- Links the moving end of a cable chain to the carriage above it.
- Datum: the midpoint between two M4 threads in the carriage's flat underside, at y = ±12; x points toward the chain, z up.
- Chain end: 56 mm wide, from x = 21 to 77, its top at z = −95.2, with M4 threads at x = 29 and 69, y = 0.
- A hoist turns below the carriage. Below z = −34 it can reach x = 13.
- Load: allow 20 N at the chain, in any direction.
- A sensor lead, 3.4 mm thick, comes down from the carriage here and must be held about halfway.
- Cleanroom. One per vehicle, 300 a year.

Between the turning hoist and the chain there are only 8 mm, from x = 13 to 21. A thin upright fits there, so the hanger is a folded strip: a flange under the carriage, a web going down, and a foot over the chain. Laser-cut and folded 5052 sheet does this without tooling and bends without cracking.

The web stands at x = 16 to 19, which leaves 3 mm to the hoist and 2 mm to the chain. The foot lies on the chain's top and covers its full width, with both screws put in from above.

The strip is 40 mm wide and 3.04 mm thick. The worst pull is aslant, toward the hoist and down: 20 N at the chain's middle, 49 mm out from the screws and 105 mm below the flange, has a lever of √(49² + 105²) = 116 mm. Across the two screw holes that gives 20 × 116/(31 × 3.04²/6) = 49 MPa, well under the yield of 5052. It is the bending that sets the thickness: in 2.28 mm sheet the same pull would move the strip's lower end about 3.8 mm toward the hoist, and the web could touch the turned hoist. Stiffness grows with the cube of the thickness, so this strip bends 3.8 × (2.28/3.04)³ = 1.6 mm, and over 1 mm of the gap stays free. Two 4 mm holes, 10 mm apart in the web, take a cable tie for the lead.

The model, in build123d:

```python
"""Chain hanger. Its top lies under the carriage, at z = 0; its foot takes the chain's moving end.

The brief's datum lies at x = -130, y = 0 here, and the brief's x and y point the other way.
"""

from math import atan2, cos, degrees, hypot, radians, sin, tan
from build123d import *

def grid(us, vs):
    return [(u, v) for u in us for v in vs]


def both(size):
    return (-size, size)


def polar(radius, angle, about=(0, 0)):
    return (about[0] + radius * cos(radians(angle)), about[1] + radius * sin(radians(angle)))


def circle_of(count, diameter, start=0, about=(0, 0)):
    return [polar(diameter / 2, start + k * 360 / count, about) for k in range(count)]


def heading(start, end):
    return degrees(atan2(end[1] - start[1], end[0] - start[0]))


BRACKET_T = 3.04  # in 2.28 the chain's pull could bend the web against the hoist
CLEAR = {3: 3.4, 4: 4.5, 5: 5.5, 6: 6.6}
GUIDE_H = {9: 10, 15: 16}
TIE_HOLE = 4
TIE_SPAN = 10
TOP_Z = 668
STAGE_T = 12
STAGE_Z = TOP_Z - GUIDE_H[15] - STAGE_T
CARRIAGE_Z = STAGE_Z - GUIDE_H[15] - STAGE_T
CHAIN_X = -179
CHAIN_TOP = 640
CHAIN_W = 56
CHAIN_PITCH = 33
CHAIN_BEND = 30
CHAIN_LINKS = [0] * 8 + list(range(CHAIN_BEND, 180, CHAIN_BEND)) + [180] * 2  # how far each has turned round the bend
CHAIN_FIXED_Y = 108
CHAIN_SCREW_X = 20
CHAIN_MOVING_Y = CHAIN_FIXED_Y - CHAIN_PITCH * (CHAIN_LINKS.count(0) - CHAIN_LINKS.count(180))
CHAIN_LOW = CHAIN_TOP - CHAIN_PITCH / tan(radians(CHAIN_BEND / 2))  # the top of its lower run
HANGER_HOLES, HANGER_TIE = grid([-130], (CHAIN_MOVING_Y - 12, CHAIN_MOVING_Y + 12)), (-81, 560)
UP = (0, 0, 1)
FAR = (0, 1, 0)
AHEAD = (1, 0, 0)
ADD, CUT, CENTRE = Mode.ADD, Mode.SUBTRACT, [(0, 0)]


def shifted(points, by):
    return [(u + by[0], v + by[1]) for u, v in points]


def outline(points):
    """A polygon; a third number rounds that corner."""
    with BuildSketch() as sketch:
        Polygon(*[p[:2] for p in points], align=None)
        for u, v, radius in (p for p in points if len(p) > 2 and p[2]):
            fillet(min(sketch.vertices(), key=lambda c: hypot(c.X - u, c.Y - v)), radius)
    return sketch.sketch


def discs(diameter, points):
    with BuildSketch() as sketch:
        with Locations(*points):
            Circle(diameter / 2)
    return sketch.sketch


def folded(path, thickness):
    """The section of a bent sheet that lies left of the path. A third number is the bend's inside radius, else one thickness."""
    ways = [heading(a, b) for a, b in zip(path, path[1:])]
    face, back = [], []
    for point, before, after in zip(path, [ways[0], *ways], [*ways, ways[-1]]):
        turn = (after - before + 180) % 360 - 180
        inside = point[2] if len(point) > 2 else thickness
        radii = (0, 0) if not turn else (inside + thickness, inside) if turn > 0 else (inside, inside + thickness)
        face.append((*point[:2], radii[0]))
        back.append((*polar(thickness / cos(radians(turn / 2)), before + turn / 2 + 90, point), radii[1]))
    return outline(face + back[::-1])


def across(axis, at):
    return {"X": Plane.YZ.offset(at), "Y": Plane.XZ.offset(-at), "Z": Plane.XY.offset(at)}[axis]


def pad(sketch, start, end, axis="Z", mode=ADD):
    """Extrudes a sketch between two places on an axis."""
    extrude(across(axis, min(start, end)) * sketch, abs(end - start), dir={"X": AHEAD, "Y": FAR, "Z": UP}[axis], mode=mode)


def pocket(sketch, start, end, axis="Z"):
    pad(sketch, start, end, axis, CUT)


def drill(diameter, start, end, points=CENTRE, axis="Z"):
    pocket(discs(diameter, points), start, end, axis)


def tie_holes(points, angle=0):
    """A pair of holes for a cable tie about each point."""
    return [hole for point in points for hole in circle_of(2, TIE_SPAN, angle, point)]


def chain_holes(y):
    return grid([CHAIN_X + x for x in both(CHAIN_SCREW_X)], [y])


foot = CHAIN_LOW - CARRIAGE_Z
web = CHAIN_X + CHAIN_W / 2 + 2
with BuildPart() as hanger:
    pad(folded([(-120, 0), (web, 0), (web, foot + BRACKET_T), (CHAIN_X - CHAIN_W / 2, foot + BRACKET_T)], BRACKET_T), *both(20), "Y")
    drill(CLEAR[4], -BRACKET_T, 0, shifted(HANGER_HOLES, (0, -CHAIN_MOVING_Y)))
    drill(CLEAR[4], foot, foot + BRACKET_T, chain_holes(0))
    drill(TIE_HOLE, web, web + BRACKET_T, tie_holes(shifted([HANGER_TIE], (-CHAIN_MOVING_Y, -CARRIAGE_Z))), "X")

result = hanger.part
```
